Behind the release button of a drive tray, this piece closes the latch's bay and keeps the moving parts in line. From the button's axis and the bay's rear mouth, the bay runs from 18.3 mm left, where a 1.5 mm wall ends level with the mouth, to 6.3 mm right, and 11.2 mm up and down; 2.5 x 8 mm countersunk screws enter bosses 9.4 mm left, 7.2 mm up and down. Two button springs of 3.3 mm inner diameter seat at the mouth 5.8 mm up and down; the button's posts, 4 mm wide and from 9.6 to 10.8 mm out, pass through, and its legs land here after 3 mm with the finger's 10 N; a catch 3.6 mm high slides across just ahead of the mouth. The yearly need is 500,000.

The button presses 9.4 mm to one side of the screws, so the cover wants to tilt. I let its left end lie on the bay's wall, which holds it level. At 3 mm thick, the section through the two screw holes sees about 10 × 9.4 / 16.6 = 6 MPa, light work for PC-ABS.

Everything that guides is moulded on in a straight pull. Two spigots, 2.4 mm thick and 4 mm long, centre the button's springs. Two ribs stand 4.0 mm apart and keep the 3.6 mm catch at mid-height. Notches 4.2 mm wide in the upper and lower edges guide the button's posts, and the plate beside them stops its legs.

The countersinks sink the screw heads 0.4 mm below the rear face.

The model, in FreeCAD:

```python
"""Latch cover. Shuts the latch bay, guides the catch and the button's posts, and seats the button's springs. Its left end lies on the bay's wall.
x = 0 is the tray's middle, with the button's axis at x = 41.4; y = 0 is the bay's rear mouth, and y runs rearward"""

import math

import FreeCAD as App
import Part
from FreeCAD import Vector

PLAY = 0.2
SCREW_D = 2.5
SCREW_HEAD = 4.7
COVER_SCREW_X, COVER_SCREW_ZS = 32, (-7.2, 7.2)
WALL = 1.2
ROOM_HALF = 11.4
BUTTON_X = 41.4
BUTTON_W = 12
LEG_OUT = 10.9
CAP = 1.4
POST_W = 4
BORE_RIGHT = BUTTON_X + BUTTON_W / 2 + PLAY
COVER_T = 3
COVER_GRIP = 2.6
BAY_LEFT = 23.1
CATCH_H = 3.6
BUTTON_SPRING_ZS, SPIGOT_D, SPIGOT_L = (-5.8, 5.8), 2.4, 4

Y_AXIS = Vector(0, 1, 0)


def drafted_block(x, z, y1, y2, size1, size2):
    """Block centred on (x, z), with the (x, z) sizes size1 at y1 and size2 at y2"""
    (a1, b1), (a2, b2) = size1, size2
    return Part.makeWedge(
        x - a1 / 2, y1, z - b1 / 2, z - b2 / 2, x - a2 / 2,
        x + a1 / 2, y2, z + b1 / 2, z + b2 / 2, x + a2 / 2,
    )


# The plate, drafted toward its outer face
left, right = BAY_LEFT - WALL - PLAY, BORE_RIGHT - 0.1
middle, length, width = (left + right) / 2, right - left, 2 * (ROOM_HALF - 0.35)
corner_r = 1
draft = COVER_T * math.tan(math.radians(1))
inner_l, inner_w = length - 2 * corner_r, width - 2 * corner_r
lengthwise = drafted_block(
    middle, 0, 0, COVER_T, (length, inner_w), (length - 2 * draft, inner_w)
)
crosswise = drafted_block(
    middle, 0, 0, COVER_T, (inner_l, width), (inner_l, width - 2 * draft)
)
profile = Part.makePolygon([
    Vector(0, 0, 0),
    Vector(corner_r, 0, 0),
    Vector(corner_r - draft, COVER_T, 0),
    Vector(0, COVER_T, 0),
    Vector(0, 0, 0),
])
corner = Part.Face(profile).revolve(Vector(0, 0, 0), Y_AXIS, 90)
corners = [
    corner.rotated(Vector(0, 0, 0), Y_AXIS, angle).translated(
        Vector(middle + sx * inner_l / 2, 0, sz * inner_w / 2)
    )
    for angle, sx, sz in [(0, 1, -1), (90, -1, -1), (180, -1, 1), (270, 1, 1)]
]
cover = lengthwise.multiFuse([crosswise] + corners).removeSplitter()

# Notches for the button's posts, widest at the outer face
notches = [
    drafted_block(
        BUTTON_X, z, 0, COVER_T,
        (POST_W + PLAY, 2 * CAP),
        (POST_W + PLAY + 2 * draft, 2 * CAP + 2 * draft),
    )
    for z in (-LEG_OUT, LEG_OUT)
]
for notch in notches:
    cover = cover.cut(notch)

# Spigots for the button's springs
spigot_draft = SPIGOT_L * math.tan(math.radians(2))
spigots = [
    Part.makeCone(
        SPIGOT_D / 2, SPIGOT_D / 2 - spigot_draft, SPIGOT_L, Vector(BUTTON_X, 0, z), -Y_AXIS
    )
    for z in BUTTON_SPRING_ZS
]

# Ribs that guide the catch
rib_z = (CATCH_H + WALL + 2 * PLAY) / 2
ribs = [
    drafted_block(
        BUTTON_X, z, -SPIGOT_L, 0,
        (BUTTON_W - 1 - 2 * spigot_draft, WALL - 2 * spigot_draft),
        (BUTTON_W - 1, WALL),
    )
    for z in (-rib_z, rib_z)
]
cover = cover.multiFuse(spigots + ribs)

# Countersunk screw holes
sink_r = SCREW_HEAD / 2 + COVER_T - COVER_GRIP
for z in COVER_SCREW_ZS:
    top = Vector(COVER_SCREW_X, COVER_T, z)
    cover = cover.cut(Part.makeCylinder((SCREW_D + PLAY) / 2, COVER_T, top, -Y_AXIS))
    cover = cover.cut(Part.makeCone(sink_r, 0, sink_r, top, -Y_AXIS))

result = cover.removeSplitter()
Part.show(result)
```
